With no rope in the descender, a spring must fold the handle in against its stop. The handle's weight turns it back with 35 Nmm at worst. Braking must overcome the spring easily, so keep it under 250 Nmm.

Datum: the pivot axis on the rear plate's inner face, z forward. The spring lives in a ring-shaped recess of the cam, 16.5 to 24.5 mm in diameter, from z = 4.25 to 11.5. One end goes into a 2.5 mm hole in the cam at radius 10.8, running forward from the recess. The other passes a slot in the handle and enters a 2.5 mm hole at the same radius in the rear plate, which is 3 mm thick. With the handle in, the plate's hole lies 33° counter-clockwise of the cam's, seen from the front.

Seen from the front, braking turns the cam 36° clockwise. It will run in water and mud. We need 20,000 a year.

A torsion coil fits the ring, and both its ends can turn along the axis into their holes. I coil it from 1.3 mm stainless 301 spring wire, left-handed, so that braking winds it tighter.

The mean diameter is 21 mm, which leaves room on both sides of the recess for the coil to shrink. Four turns stand 6.6 mm high in the 7.25 mm recess. That matters: a short coil could cock and pull its leg out of the plate. The rear leg is long enough to reach through the plate's full thickness. It bears on the side of its hole, so the legs stand 30° apart and not 33°.

The program draws the spring as fitted, with the handle in. It must be coiled 60° more open than that: 1,384° of coil instead of 1,444°, at a mean diameter of 21 x 1,444 / 1,384 = 21.9 mm. Coiled as drawn, it would not press the handle in at all.

The rate is 190,000 x 1.3⁴ / (64 x 21 x 4) = 101 Nmm per radian, or 1.8 per degree. Wound 60° in place, it gives about 105 Nmm at rest and 170 after 36° more. The stress is then about 820 MPa, where I allow about 1,260.

The coil rubs its recess, which takes part of the torque, so it must be greased.

CAD program (FreeCAD, mm):

```python
"""Cam spring. Left-hand coil with both legs along its axis; braking winds it tighter.

Drawn as fitted with the handle in, wound 60 degrees; free, the coil has 1384 degrees at a mean diameter of 21.9.
The origin is on the pivot axis, 5.1 forward of the rear plate's inner face, level with the wire's middle where the coil starts.
"""

import FreeCAD as App
import Part
from FreeCAD import Vector

CAM_WIRE = 1.3
CAM_COIL_R = 10.5
CAM_PITCH = 1.32
CAM_WRAP = 1444
CAM_LEG_R = 2.4
CAM_LEGS = (5.9, 1.8)
CAM_COIL_H = CAM_PITCH * CAM_WRAP / 360


def wire_of(path, d):
    tip = path.OrderedVertexes[0].Point
    profile = Part.Wire(Part.makeCircle(d / 2, tip))
    return path.makePipeShell([profile], True, False)


def tangent_arc(start, tangent, end):
    """Arc from start to end that leaves start along the unit vector tangent."""
    chord = end - start
    bisector = tangent + chord / chord.Length
    middle = start + bisector * (chord.Length / bisector.dot(bisector))
    return Part.Arc(start, middle, end).toShape()


def leg_path():
    """Spring centreline, from the tip of the lower leg to the tip of the upper one."""
    axial = Vector(0, 0, 1)
    coil = Part.makeHelix(CAM_PITCH, CAM_COIL_H, CAM_COIL_R, 0, True).Edges[0]
    start, end = coil.Vertexes[0].Point, coil.Vertexes[-1].Point
    start_dir = coil.tangentAt(coil.FirstParameter)
    end_dir = coil.tangentAt(coil.LastParameter)

    low_knee = start - (start_dir + axial) * CAM_LEG_R
    high_knee = end + (end_dir + axial) * CAM_LEG_R
    tip = low_knee - axial * CAM_LEGS[0]

    return Part.Wire(
        [
            Part.makeLine(tip, low_knee),
            tangent_arc(low_knee, axial, start),
            coil,
            tangent_arc(end, end_dir, high_knee),
            Part.makeLine(high_knee, high_knee + axial * CAM_LEGS[1]),
        ]
    )


result = wire_of(leg_path(), CAM_WIRE)
Part.show(result)
```
